Three spur gears run in grease in the side of a robot's wrist, in a pocket 82 mm wide that reaches from 40 mm above the bend axis to 127 mm below it, and the pocket needs a lid. The box round it is 104 mm wide, with six M5 threads at (±42, 28), (±42, -42) and (±38, -112) mm from that axis; the middle gear's fixed pin, 10 mm thick, stands 5 mm out of the box face at (0, -48) and pushes sideways with up to 1.2 kN, while the other shafts end 0.5 mm below the face. The lid must offer an M10 x 1 filling hole, stand no more than 12 mm proud, have no projecting screw heads, and be made 1,000 times a year.

The lid seals a grease room and also holds one end of a loaded pin, so a thin sheet will not do. I use a flat A356 sand casting, 9 mm thick, to match the box outline. Its sides have 3 degrees of draft and its outer edge a 3 mm round, and only the joint face is milled.

That face stays flat, as the shafts end 0.5 mm below it. The pin enters a blind bore, 10 mm across and 5.5 mm deep. Between the chamfers 4 mm of length bears, so the pressure is 1200 / (10 x 4) = 30 MPa, which the aluminium takes. The six screw holes are 5.5 mm wide, so the pin places the lid before the screws are tightened.

Counterbores 5.5 mm deep hide the M5 heads and leave 3.5 mm under them. The M10 x 1 filling hole goes through the full 9 mm at 72 mm below the bend axis, clear of the pin's bore.

CAD program (FreeCAD, mm):

```python
"""Gear cover."""

import math
import FreeCAD as App
import Part
from FreeCAD import Vector

LEAD_IN = 0.5  # chamfer on turned edges and bore mouths
CLEARANCE = {3: 3.4, 4: 4.5, 5: 5.5, 6: 6.6, 8: 9, 10: 11, 12: 13.5, 16: 17.5, 20: 22}  # ISO 273, medium
COUNTERBORE = {3: 6.5, 4: 8, 5: 10, 6: 11, 8: 14.5, 10: 17.5, 12: 20, 16: 26}
ALONG_X = Vector(1, 0, 0)


def mirrored(half):
    """A whole outline from its half at u > 0."""
    return [*half, *((-p[0], *p[1:]) for p in reversed(half))]


BOX_FACE = 80
FORK_END = -132
CROSS_DROP = 96
BOX_OUTLINE = mirrored([(40, FORK_END + 0.5, 5), (52, -100, 40), (52, 30, 6), (36, 45, 6)])
GEAR_COVER_T = 9
GEAR_COVER_BOLTS = [(side * y, z) for side in (-1, 1) for y, z in ((42, 28), (42, -42), (38, -112))]
BOLT_SIZE = 5
BOLT_GRIP = 3.5  # from the face to the heads
GEAR_COVER_PORT = Vector(BOX_FACE, 0, -72)
PORT_D = 10
IDLER_SEAT = Vector(BOX_FACE, 0, -CROSS_DROP / 2)  # in the gear cover, for the pin's other end
IDLER_SEAT_D = 10
IDLER_SEAT_DEPTH = 5.5


def corners(points, x, inset):
    """For each corner (y, z, radius): where its rounding starts, its middle and its end, with the outline moved in by the inset."""
    found = []
    for k, (y, z, r) in enumerate(points):
        here = Vector(x, y, z)
        before = Vector(x, *points[k - 1][:2])
        after = Vector(x, *points[(k + 1) % len(points)][:2])
        a, b = (before - here).normalize(), (after - here).normalize()
        half = a.getAngle(b) / 2
        inward = (a + b).normalize()
        centre = here + inward * (r / math.sin(half))
        start = here + a * (r / math.tan(half))
        end = here + b * (r / math.tan(half))
        scale = (r - inset) / r
        found.append((centre + (start - centre) * scale, centre - inward * (r - inset), centre + (end - centre) * scale))
    return found


def outline(points, x, inset):
    """The wire around a polygon with rounded corners, at that x."""
    edges, rounds = [], corners(points, x, inset)
    for (start, middle, end), following in zip(rounds, rounds[1:] + rounds[:1]):
        edges.append(Part.Arc(start, middle, end).toShape())
        edges.append(Part.LineSegment(end, following[0]).toShape())
    return Part.Wire(edges)


def gear_cover_body():
    top = BOX_FACE + GEAR_COVER_T
    # the 3 degree draft starts 2 mm behind the box face
    slope = math.tan(math.radians(3))
    body = Part.makeLoft([outline(BOX_OUTLINE, x, (x - (BOX_FACE - 2)) * slope) for x in (BOX_FACE, top)], True, True)
    return body.makeFillet(3, [e for e in body.Edges if e.CenterOfMass.x > top - 0.01])


# seat for the idler pin
tools = [
    Part.makeCylinder(IDLER_SEAT_D / 2, IDLER_SEAT_DEPTH, IDLER_SEAT, ALONG_X),
    Part.makeCone(IDLER_SEAT_D / 2 + LEAD_IN, IDLER_SEAT_D / 2, LEAD_IN, IDLER_SEAT, ALONG_X),
]

# counterbored bolt holes
for y, z in GEAR_COVER_BOLTS:
    tools.append(Part.makeCylinder(CLEARANCE[BOLT_SIZE] / 2, GEAR_COVER_T + 2, Vector(BOX_FACE - 1, y, z), ALONG_X))
    tools.append(Part.makeCylinder(COUNTERBORE[BOLT_SIZE] / 2, GEAR_COVER_T - BOLT_GRIP + 1, Vector(BOX_FACE + BOLT_GRIP, y, z), ALONG_X))

# grease port
tools.append(Part.makeCylinder(PORT_D / 2, GEAR_COVER_T + 2, GEAR_COVER_PORT - ALONG_X, ALONG_X))

part = gear_cover_body()
for tool in tools:
    part = part.cut(tool)

result = part
Part.show(result)
```
